Dark face plate of a toy robot's head. It must look black yet pass 940 nm infrared, and everything in the face is mounted on it. Expect a child's finger, 15 N.

Datum: head centre; x left, y back, z up, mm. The head's front is 88 wide, 63 high, 31.5 deep.
- Front shells: 1.8 thick. Their opening runs from z −14.0 to 15.3, in the middle (x ±6) only to 9.3, and narrows beyond x ±32 to a band, z −2.5 to 3.5, that ends at the ear caps, 14.8 wide, from x ±39.3.
- Rear shell: posts 3.6 thick that end at (±31, −10, 0), and on them pegs 2.4 thick, 3.4 long, forward.
- Eye lens behind: pads fill each eye, centred (±14.1, 2.7): a 9.4 × 6.4 oval inside two arcs, 15.6 × 12.6 overall.
- Eye board: front face y −13.5, 2 mm screws at (±21, −8.6).
- Emitter at (0, 2.7), receiver at (0, −11.6).

200,000 a year.

Polycarbonate comes in a black that passes infrared, and it is tough enough for a finger's push. A mirror-polished mould gives the gloss.

The plate is 1.6 mm thick and follows the head's curve, its face 1.9 mm below the skin. It runs about 2 mm behind the front shells above and below, so they keep it from coming out. A finger's push goes the other way, through two of the bosses to the rear shell's posts. At the foot of the receiver's chamber a bevelled recess leaves only 1.0 mm; level with the receiver the plate keeps its 1.6 mm.

Each eye is cut as an oval with an arc above and below. The black ring between them is 1.5 mm wide and would fall out on its own; bars 1.6 mm high at its sides carry it.

Four bosses grow from the back: two sit on the rear shell's pegs and two take the board's screws. Those pilots are 1.75 mm, wider than the 1.6 I'd use in ABS, because polycarbonate crazes under a tight thread. Pilots 8.4 mm deep would stop about 2 mm short of the plate and leave each screw boss a solid foot 4.5 mm thick, and the gloss in front of it would show a sink mark. So the holes in all four bosses run 0.3 mm into the plate's back, which makes the pilots about 11 mm deep, and a groove just as deep runs round the foot of each boss. That leaves the plate 1.3 mm there, and 1.0 mm where a groove runs behind a side band. A boss's wall meets the plate over 1.6 mm at most, so the largest ball that fits into its foot measures 1.3 + 1.6² / (4 × 1.3) = 1.8 mm, little more than the plate's own 1.6. The mould's core pins end aslant, to follow the plate, and must be keyed against turning. Small steps mark off the side bands.

CAD program (CadQuery, mm):

```python
"""Visor."""

import math
import cadquery as cq

DRAFT = 1.0
RIB_DRAFT, BOSS_DRAFT = 0.6, 0.75
LEAD_IN = 0.3
PLAY = 0.2  # a side, where mouldings turn in each other
SEAM = 0.1
SMALL = 2.0  # thread-forming screws
PC_PILOT = 1.75  # wider in the visor, which would craze
BOSS = 4.2
PEG = 2.4  # moulded locating pegs
PEG_LENGTH = 3.4
HEAD_A = 44.0  # half width
HEAD_R = 31.5
HEAD_N = 2.15  # fullness from ear to ear
CROWN_N = 2.1  # over the crown
JAW_N = 2.8  # under the jaw
WINDOW = [(0, -14.3, 0), (14, -14.0, 40), (24.5, -11.2, 14), (32.4, -2.5, 0), (40.8, -2.5, 0), (40.8, 3.2, 0), (32.4, 3.6, 0),
          (26.2, 14.5, 9), (11.2, 15.4, 2.5), (6.3, 9.3, 2.5), (0, 9.3, 0)]  # the opening round the visor
VISOR_IN = 1.9  # its face lies so far below the skin
VISOR_BACK = 3.5
VISOR_LAP = 2.2  # behind brow and chin
VISOR_GROOVE = (6.4, 0.3)  # round the foot of each boss, against sink marks: diameter, which the draft brings down to 6.0, and depth
MOUTH = [(0, -18, 0), (8.8, -18, 0), (4.2, -12.2, 0.6), (0, -12.2, 0)]  # a recess at the foot of the receiver's chamber
MOUTH_DEPTH = 0.6
MOUTH_BEVEL = 1.2
BAND_X, BAND_STEP = 33.2, 0.3  # a step parts the side bands from the visor
EYE_X, EYE_Z = 14.1, 2.7
EYE = [(0, -6.4, 0), (3.4, -6.4, 10.5), (7.9, -3.7, 3.6), (7.9, 3.7, 3.6), (3.4, 6.4, 10.5), (0, 6.4, 0)]
PUPIL = [(0, -3.3, 0), (2.2, -3.3, 6.5), (4.8, -2.2, 2.2), (4.8, 2.2, 2.2), (2.2, 3.3, 6.5), (0, 3.3, 0)]
EYE_RING = 1.5
EYE_BAR = 1.6
EAR_R, EAR_X = 7.4, 39.3
EAR_FLAT = 4.6
VISOR_PEG_X, VISOR_PEG_Y = 31.0, -10.0
EYE_BOARD_Y = -13.5
EYE_SCREW = (21.0, -8.6)


def tan(degrees):
    return math.tan(math.radians(degrees))


def polar(r, degrees):
    return r * math.cos(math.radians(degrees)), r * math.sin(math.radians(degrees))


def across(y):
    """The plane of x and z at y; its normal points to the front."""
    return cq.Plane.named("XZ", origin=(0, y, 0))


def both(half):
    """A symmetric outline from its right half, which starts and ends on the centre line."""
    return half[1:-1] + [(-u, v, r) for u, v, r in half[-2:0:-1]]


def rect(u0, u1, v0, v1, r=0.0):
    (u0, u1), (v0, v1) = sorted((u0, u1)), sorted((v0, v1))
    return [(u0, v0, r), (u1, v0, r), (u1, v1, r), (u0, v1, r)]


def outline(corners, grow=0.0):
    """Lines and arcs round the corners, moved outward by grow."""
    points, bends = [cq.Vector(u, v, 0) for u, v, _ in corners], []
    hand = math.copysign(1, sum(a.cross(b).z for a, b in zip(points, points[1:] + points[:1])))
    for k, p in enumerate(points):
        a, b = (p - points[k - 1]).normalized(), (points[(k + 1) % len(points)] - p).normalized()
        turn = math.atan2(a.cross(b).z, a.dot(b))
        q = p + cq.Vector(a.y + b.y, -a.x - b.x, 0) * (hand * grow / (1 + a.dot(b)))
        r = corners[k][2] and max(corners[k][2] + grow * math.copysign(1, turn * hand), 0.25)
        run = r * math.tan(abs(turn) / 2)
        bends.append((q - a * run, q + (b - a).normalized() * (r / math.cos(turn / 2) - r), q + b * run) if r else (q,))
    edges = []
    for bend, following in zip(bends, bends[1:] + bends[:1]):
        if len(bend) == 3:
            edges.append(cq.Edge.makeThreePointArc(*bend))
        if (following[0] - bend[-1]).Length > 1e-6:
            edges.append(cq.Edge.makeLine(bend[-1], following[0]))
    return edges


def prism(plane, corners, length, draft=0.0, grow=0.0):
    """The outline drawn along the plane's normal; it spreads by the draft, or narrows by a negative one."""
    near = cq.Wire.assembleEdges(outline(corners, grow)).moved(cq.Location(plane))
    if not draft:
        return cq.Workplane(obj=cq.Solid.extrudeLinear(near, [], plane.zDir * length))
    end = cq.Plane(plane.origin + plane.zDir * length, plane.xDir, plane.zDir)
    far = cq.Wire.assembleEdges(outline(corners, grow + abs(length) * tan(draft))).moved(cq.Location(end))
    return cq.Workplane(obj=cq.Solid.makeLoft([near, far], True))


def turned(at, points):
    """A round feature from (radius, distance) points, about the line from at to the front."""
    return cq.Workplane("XY", origin=at).polyline([(r, -h) for r, h in points]).close().revolve(360, (0, 0, 0), (0, 1, 0))


def rod(at, length, d, draft=0.0):
    return turned(at, [(0, 0), (d / 2, 0), (d / 2 + length * tan(draft), length), (0, length)])


def pilot(at, depth, screw, d):
    """The hole that a screw forms its thread in; it is drafted, and has its size one and a half diameters down."""
    r = lambda deep: d / 2 + (1.5 * screw - deep) * tan(RIB_DRAFT)
    return turned(at, [(0, -0.05), (r(0) + LEAD_IN + 0.05, -0.05), (r(LEAD_IN), LEAD_IN), (r(depth), depth), (0, depth)])


def peg_socket(at, depth, play):
    """Straight where the peg sits, and drafted beyond."""
    r = PEG / 2 + play
    return turned(at, [(0, -0.05), (r + LEAD_IN + 0.05, -0.05), (r, LEAD_IN), (r, PEG_LENGTH), (r - 0.15, PEG_LENGTH + 0.4),
                       (r - 0.15 - depth * tan(DRAFT), depth), (0, depth)])


def arch(half, rise, powers, lean=DRAFT):
    """Half a superellipse from (half, 0) over (0, rise) to (-half, 0), closed by its chord; it leans in from the chord by the draft."""
    fine, lean, count = [], min(tan(lean) * abs(rise), 0.5 * half), 16
    for k in range(401):
        c, s = math.cos(k * math.pi / 400), math.sin(k * math.pi / 400) * (0 < k < 400)
        size = (abs(c) ** powers[c < 0] + s ** powers[c < 0]) ** (-1 / powers[c < 0])
        fine.append(cq.Vector((half - lean * s * size) * c * size, rise * s * size, 0))
    run = [0.0]
    for a, b in zip(fine, fine[1:]):
        run.append(run[-1] + (b - a).Length)
    points = [fine[0]]
    for k in range(1, count):
        s = run[-1] * k / count
        i = sum(length <= s for length in run) - 1
        points.append(fine[i] + (fine[i + 1] - fine[i]) * ((s - run[i]) / (run[i + 1] - run[i])))
    points.append(fine[-1])
    ways = [cq.Vector(-lean, way * rise, 0).normalized() * (run[-1] / count) for way in (1, -1)]
    curve = cq.Edge.makeSpline(points, tangents=ways, parameters=[float(k) for k in range(count + 1)], scale=False)
    return cq.Wire.assembleEdges([curve, cq.Edge.makeLine(points[-1], points[0])])


def bevelled(outer, inner, front, back):
    """A cutter through a curved front wall. outer and inner: the bevel's edges in x and z, each with the y of the surface that it lies on."""
    steps = [(1 - math.cos(k * math.pi / 6)) / 2 for k in range(7)]

    def laid(edges, y_of):
        spots = [[e.positionAt(t) for t in steps] for e in edges]
        return cq.Wire.assembleEdges([cq.Edge.makeSpline([cq.Vector(p.x, y_of(p.x, p.y), p.y) for p in row], parameters=steps) for row in spots])

    wires = [laid(outer[0], lambda x, z: front), laid(*outer), laid(*inner), laid(inner[0], lambda x, z: back)]
    return cq.Workplane(obj=cq.Solid.makeLoft(wires, True))


def head_body(depth):
    """The front half of the head, so far below the skin."""
    sections = []
    for k in range(19):
        c, s = polar(1, 9 + 9 * k)
        size = (abs(c) ** HEAD_N + s ** HEAD_N) ** (-1 / HEAD_N)
        r = (HEAD_R - depth) * s * size
        plane = cq.Plane(((HEAD_A - depth) * c * size, 0, 0), (0, 0, 1), (-1, 0, 0))
        sections.append(arch(r, -r, (CROWN_N, JAW_N), DRAFT / s).moved(cq.Location(plane)))
    return cq.Workplane(obj=cq.Solid.makeLoft(sections))


def face_y(x, z, depth):
    r = (HEAD_R - depth) * (1 - (abs(x) / (HEAD_A - depth)) ** HEAD_N) ** (1 / HEAD_N)
    n = CROWN_N if z > 0 else JAW_N
    return -r * (1 - (abs(z) / r) ** n) ** (1 / n)


def eye_opening():
    """An eye's oval centre, and the upper and the lower arc round it."""
    return (
        prism(across(-18), both(EYE), 16)
        .cut(prism(across(-18), both(PUPIL), 16, grow=EYE_RING))
        .cut(cq.Workplane("XY").box(20, 80, EYE_BAR))
        .union(prism(across(-18), both(PUPIL), 16))
    )


def mouth():
    """A bevelled recess above the chin, just below the receiver."""
    over = 0.3
    rim, floor = outline(both(MOUTH), MOUTH_BEVEL * over / MOUTH_DEPTH), outline(both(MOUTH), -MOUTH_BEVEL * (1 + over / MOUTH_DEPTH))
    cutter = bevelled((rim, lambda x, z: face_y(x, z, VISOR_IN - over)), (floor, lambda x, z: face_y(x, z, VISOR_IN + MOUTH_DEPTH + over)), -HEAD_R - 5, -15)
    return cutter.cut(head_body(VISOR_IN + MOUTH_DEPTH))


lap = [(u + (4 if u > HEAD_A - 5 else 0), v, r or 1.5 * bool(u)) for u, v, r in WINDOW]
visor = (
    head_body(VISOR_IN)
    .cut(head_body(VISOR_BACK))
    .intersect(prism(across(-EAR_FLAT - PLAY), both(lap), 30, -DRAFT, VISOR_LAP + 0.3))
)
for way in (1, -1):
    visor = visor.cut(cq.Workplane("YZ", origin=(way * (EAR_X - 4), 0, 0)).circle(EAR_R + SEAM).extrude(way * 12))
    visor = visor.cut(eye_opening().translate((way * EYE_X, 0, EYE_Z)))
visor = visor.cut(mouth())

step = head_body(VISOR_IN + BAND_STEP)
for way in (1, -1):
    band = prism(across(0), rect(way * BAND_X, way * 2 * HEAD_A, -HEAD_R, HEAD_R), HEAD_R, DRAFT)
    visor = visor.cut(band.cut(step))

screws = [(way * EYE_SCREW[0], EYE_BOARD_Y, EYE_SCREW[1]) for way in (1, -1)]
pegs = [(x, VISOR_PEG_Y, 0) for x in (VISOR_PEG_X, -VISOR_PEG_X)]
floor = head_body(VISOR_BACK - VISOR_GROOVE[1])  # grooves and holes end here, along the plate's curve
root = head_body(VISOR_BACK - 0.6)  # bosses end here, inside the wall that they grow from
for at in screws + pegs:
    visor = visor.cut(rod(at, 16, VISOR_GROOVE[0], -DRAFT).intersect(floor))
for at in screws + pegs:
    visor = visor.union(rod(at, 16, BOSS, BOSS_DRAFT).intersect(root))
for at in screws:
    visor = visor.cut(pilot(at, 12, SMALL, PC_PILOT).intersect(floor))
for at in pegs:
    visor = visor.cut(peg_socket(at, 12, SEAM).intersect(floor))

result = visor
```
